A hollow display skull opens into a face half and a rear half along a flat upright cut. Two of these parts line the halves up each time staff close it by hand.

- Face half: a round hole 6.0 mm across and 7 mm deep from the cut. The part stays in it for good.
- Rear half: opposite one part, a hole 6.2 mm across; opposite the other, a slot 6.2 mm high and 7 mm long. Both are 8 mm deep.
- Every mouth has a round countersink 0.5 mm deep, 7.0 mm across in the face half and 7.2 mm in the rear half.
- The two axes are 130 mm apart and square to the cut.
- Side load: at worst the whole skull's weight on one part, 6 N.
- It must slide freely out of the rear half and find its hole again without care.
- Indoor use, 15 to 30 °C.
- 20 a year.

The load is small, so fit and easy entry settle this part. I make it a plain pin, 5.8 mm across and 14 mm long. It has 0.1 mm all round for glue in the 6.0 mm hole, and 0.2 mm all round for sliding in the 6.2 mm one.

Seven millimetres sit in the face half and seven stand out. The rear hole is 8 mm deep, so the pin ends 1 mm short of its bottom and the halves close on their faces.

It is printed in PLA, standing up so that it comes out round, and solid. The layers then lie across the pin, but even with 6 N at the tip of the free length the stress is 6 × 7/19 = 2.2 MPa. Both ends have a 0.5 mm chamfer to lead them in. With two equal ends, it cannot be fitted the wrong way round.

The part in build123d (millimetres):

```python
"""Peg."""

from build123d import *

PEG_D = 5.8
PEG_LENGTH = 14
LEAD_IN = 0.5
ON_TOP = (Align.CENTER, Align.CENTER, Align.MIN)

with BuildPart() as peg:
    Cylinder(PEG_D / 2, PEG_LENGTH, align=ON_TOP)
    chamfer(peg.edges().filter_by(GeomType.CIRCLE), LEAD_IN)

result = peg.part
```
